The hydraulic oil tank of a tracked carrier is also the machine's front end. This piece is the tank's front and floor.

Datum: the floor's rear edge, at its underside.

- Flat steel side plates, 3 mm, close the tank; their inner faces are 274 apart, and their edges stand 3 proud of this piece in front and below.
- A rear wall stands on the floor at the datum. The lid's upper face is 282 above it, and the lid ends against this piece.
- A drain port, 26 across, goes into the floor 50 ahead of the datum, in the middle.
- The tank must enclose at least 20 litres and reach no more than 350 ahead.
- On a 45-degree bank the ground rises forward from a point 265 ahead, level with the datum. It must not touch.
- Stones strike it; the oil inside is hot and unpressurised.
- 60 a year.

Front and floor are one strip of 3 mm S235, laser-cut and bent twice, so no seam crosses the faces that stones hit. It is welded to the sides, rear wall and lid; the seams along its two edges lie in the corners behind the side plates' proud edges, which shelter them.

- The floor runs 243 forward, then the sheet rises steeply to a knee 337 ahead and 207 up, and from there stands upright to the lid.
- A square lower corner at 337 would lie 72 below the 45-degree bank. The sloping chin stays clear of it: the floor ends 22 short of where the ground begins to rise.
- The section holds about 81,800 mm² inside. Times 274, that is 22 litres.
- The inside bend radius is 3, equal to the thickness.
- The drain hole is 26.4, which lets the port drop in with 0.2 all round for welding.

The part in CadQuery (millimetres):

```python
"""Tank nose, in the machine's frame: x runs rearward and z up. The brief's datum lies at x = -700, z = 115."""

import cadquery as cq

BEND_R = {1.5: 1.5, 2: 2, 3: 3, 4: 4, 5: 6, 6: 8}  # inside radius, by thickness
WELD_GAP = 0.4  # a piece that is welded into a cut hole
HULL_FLOOR = 112
NOSE_X, NOSE_KNEE_Z, NOSE_CHIN_X, TANK_BACK_X, TANK_TOP, TANK_Y, TANK_T, TANK_LIP = -1040, 321, -945, -700, 397, 140, 3, 3
PORT_D = 26
PLUG_X = -750


def folded(points, t, half_width):
    """A bent sheet: one face of its section runs through the points, and the metal lies to its left."""
    radius = BEND_R[t]
    face = [cq.Vector(*p) for p in points]
    ways = [(b - a).normalized() for a, b in zip(face, face[1:])]
    lefts = [cq.Vector(-w.y, w.x) for w in ways]
    mitres = [lefts[0], *((a + b) * (1 / (1 + a.dot(b))) for a, b in zip(lefts, lefts[1:])), lefts[-1]]
    other = [p + m * t for p, m in zip(face, mitres)]
    section = [(p.x, p.y) for p in face + other[::-1]]
    sheet = cq.Workplane("XZ").polyline(section).close().extrude(half_width, both=True)
    for k, (a, b) in enumerate(zip(ways, ways[1:]), 1):
        outside = a.cross(b).z > 0
        for p, r in ((face[k], radius + t * outside), (other[k], radius + t * (not outside))):
            sheet = sheet.edges(cq.selectors.NearestToPointSelector((p.x, 0, p.y))).fillet(r)
    return sheet


TANK_FLOOR = HULL_FLOOR + TANK_LIP

front = NOSE_X + TANK_LIP
plate = folded(
    [(front, TANK_TOP), (front, NOSE_KNEE_Z + 1), (NOSE_CHIN_X + 2, TANK_FLOOR), (TANK_BACK_X, TANK_FLOOR)],
    TANK_T,
    TANK_Y - TANK_T,
)
port = cq.Workplane("XY", origin=(PLUG_X, 0, TANK_FLOOR)).circle((PORT_D + WELD_GAP) / 2).extrude(2 * TANK_T, both=True)

result = plate.cut(port)
```
